- Guides wood at a set angle across a sander's table; turns 45° each way on a sliding bar.
- Datum: the pivot, on the bar's top face.
- Bar: 19.05 mm wide, 6.35 mm thick, flush with the table. It has a 6.1 mm hole for a 6 mm pivot pin and an M6 thread 36 mm behind it.
- Clamp knob: M6 stem 15.7 mm long below its shoulder, with a washer of 12 x 1.6 mm. The stem mustn't come out below the bar.
- A pointer stands on the bar 67 mm behind the pivot and rises 20 mm.
- An angle scale 11 mm wide, read at the pointer, is glued on.
- The hand pushes with up to 50 N, about 70 mm from the pivot.
- Slides on a ground iron table; 1,000 a year.

The work needs an upright face, and the angle needs a quadrant, so one casting combines them. The fence is 138 mm long, 46 mm high and 12 mm thick at the foot; its back slopes for draft, while the face is milled upright.

The quadrant's radius is 66 mm, 1 mm inside the pointer. Its rim is 14 mm high and carries the scale near the pointer's tip.

A slot 6.35 mm wide at 36 mm radius spans 45° to each side, and its ends stop the swing. The washer's seat is 8 mm above the foot. With the washer, the knob's stem then reaches 6.1 mm into the 6.35 mm bar and stays inside it.

A push of 50 N gives 3.5 Nm. Finger torque of 1 Nm on the knob clamps with about 830 N, which holds 9 Nm on two faces. The pin is pressed into a 5.97 mm reamed hole. A356 aluminium, sand cast foot up and painted, keeps the gauge light to push.

The model, in CadQuery:

```python
"""Miter head."""

from math import cos, radians, sin
import cadquery as cq


def polar(r, angle):
    return r * cos(radians(angle)), r * sin(radians(angle))


MITER_R = 66
FENCE = (69, 6, 46)
MITER_SLOT_R = 36
MITER_RIM_H, MITER_FLOOR_H, MITER_SEAT_H, MITER_SEAT_W, MITER_SWING = 14, 9.5, 8, 14.29, 45


def arc_slot(r, start, end, w, bottom, top):
    """A slot along an arc about Z, from one level to another."""
    middle = (start + end) / 2
    inner, outer = r - w / 2, r + w / 2
    return (
        cq.Workplane("XY", origin=(0, 0, bottom))
        .moveTo(*polar(outer, start))
        .threePointArc(polar(outer, middle), polar(outer, end))
        .tangentArcPoint(polar(inner, end), relative=False)
        .threePointArc(polar(inner, middle), polar(inner, start))
        .tangentArcPoint(polar(outer, start), relative=False)
        .close()
        .extrude(top - bottom)
    )


MITER_PIVOT_D, MITER_PIVOT_DEPTH = 5.97, 11
MITER_SLOT, MITER_SLOT_W = (-90 - MITER_SWING, MITER_SWING - 90), 6.35

x, y, z = FENCE

# Fence, with its back leaning
fence = (
    cq.Workplane("XZ")
    .polyline([(-x, 0), (x, 0), (x - 0.5, 22), (38, z), (1 - x, z)])
    .close()
    .extrude(y, both=True)
    .edges("|Y and (not <Z)")
    .fillet(3)
)
lean = cq.Workplane("YZ").polyline([(-y, 0), (-y, z), (3 - y, z)]).close().extrude(x, both=True)
fence = fence.cut(lean)

# Round base with a raised rim, cut off flush with the fence
base = (
    cq.Workplane("XZ")
    .polyline([
        (0, 0),
        (MITER_R, 0),
        (MITER_R - 0.6, MITER_RIM_H),
        (49, MITER_RIM_H),
        (47, MITER_FLOOR_H),
        (0, MITER_FLOOR_H),
    ])
    .close()
    .revolve(360, (0, 0), (0, 1))
)
for edge_r, fillet_r in ((MITER_R - 0.6, 1.5), (47, 2)):
    base = (
        base.edges("%CIRCLE")
        .filter(lambda e: abs(e.radius() - edge_r) < 0.01)
        .fillet(fillet_r)
    )
base = base.cut(
    cq.Workplane("XY", origin=(0, y, 0)).box(2 * x, MITER_R, z, centered=(True, False, False))
)

head = fence.union(base)

# Swing slot and the seat above it
for w, bottom in ((MITER_SLOT_W, 0), (MITER_SEAT_W, MITER_SEAT_H)):
    head = head.cut(arc_slot(MITER_SLOT_R, *MITER_SLOT, w, bottom, MITER_FLOOR_H))

# Pivot hole, reamed from below
r = MITER_PIVOT_D / 2
pivot = (
    cq.Workplane("XZ")
    .polyline([(0, -2), (r, -2), (r, MITER_PIVOT_DEPTH), (0, MITER_PIVOT_DEPTH + 0.6 * r)])
    .close()
    .revolve(360, (0, 0), (0, 1))
)

result = head.cut(pivot)
```
